Through this part a floor robot takes its charging current, 2 A at 20 V, from a spring pin in its docking station. It sits in a flat polycarbonate panel, 2.7 mm thick, in a 2.98 mm hole, and a wire is joined to it inside. The panel is a flat cut 2.4 mm deep into the robot's round back, and the part must not reach behind the rearmost point of that round. The station's pin may arrive a couple of millimetres off centre and rubs the face at every docking, sometimes wet. Each robot has two, so the yearly need is 600,000.

Docking error sets the head: 6.4 mm across, so a pin that lands 2 mm off centre still touches metal. It is 1.6 mm high and stays 0.8 mm short of the rearmost point of the round back. Its edge is bevelled, so that the pin rides up onto it.

The shank is 3 mm thick. At 2 A that is only 0.3 A/mm², so the current does not decide it. It presses into the panel with just 0.02 mm of interference, because polycarbonate cracks under lasting stress. Its 6 mm length leaves 3.3 mm inside for the wire's joint, and the tip is chamfered to find the hole.

Soldered in place, though, the stud would come loose: lead-free solder melts at about 220 °C, polycarbonate softens at about 145 °C, and the brass carries the heat into the panel within a second or so. So the wire, 1.6 mm over its insulation, is soldered on before the stud is pressed in, and goes through the panel ahead of it; the plug at its other end is fitted after that. The shank fills the panel's hole and leaves no room for a wire at its side, so the tip has a blind hole, 1.2 mm wide and 2.5 mm deep, for the wire's bare end. It stops 0.8 mm short of the panel, which therefore grips solid metal.

Brass conducts well, solders easily and is soft enough to head from 3 mm wire, which wastes almost nothing at this number. The hole in the tip is drilled afterwards and costs 3% of the metal. A 5 µm nickel coat takes the rubbing and keeps the face from tarnishing.

CAD program (CadQuery, mm):

```python
"""Contact."""

import cadquery as cq

CONTACT = [(0, -3.5), (0.6, -3.5), (0.6, -6), (1.2, -6), (1.5, -5.6), (1.5, 0), (3.2, 0), (3.2, 1.2), (2.8, 1.6), (0, 1.6)]


def spun(points):
    """A solid of revolution about z from its (radius, z) profile."""
    return cq.Workplane("XZ").polyline(points).close().revolve(360, (0, 0), (0, 1))


def make_contact():
    """Charging stud; z = 0 is the face under its head. The wire is soldered into its tip before it is pressed in."""
    return spun(CONTACT)


result = make_contact()
```
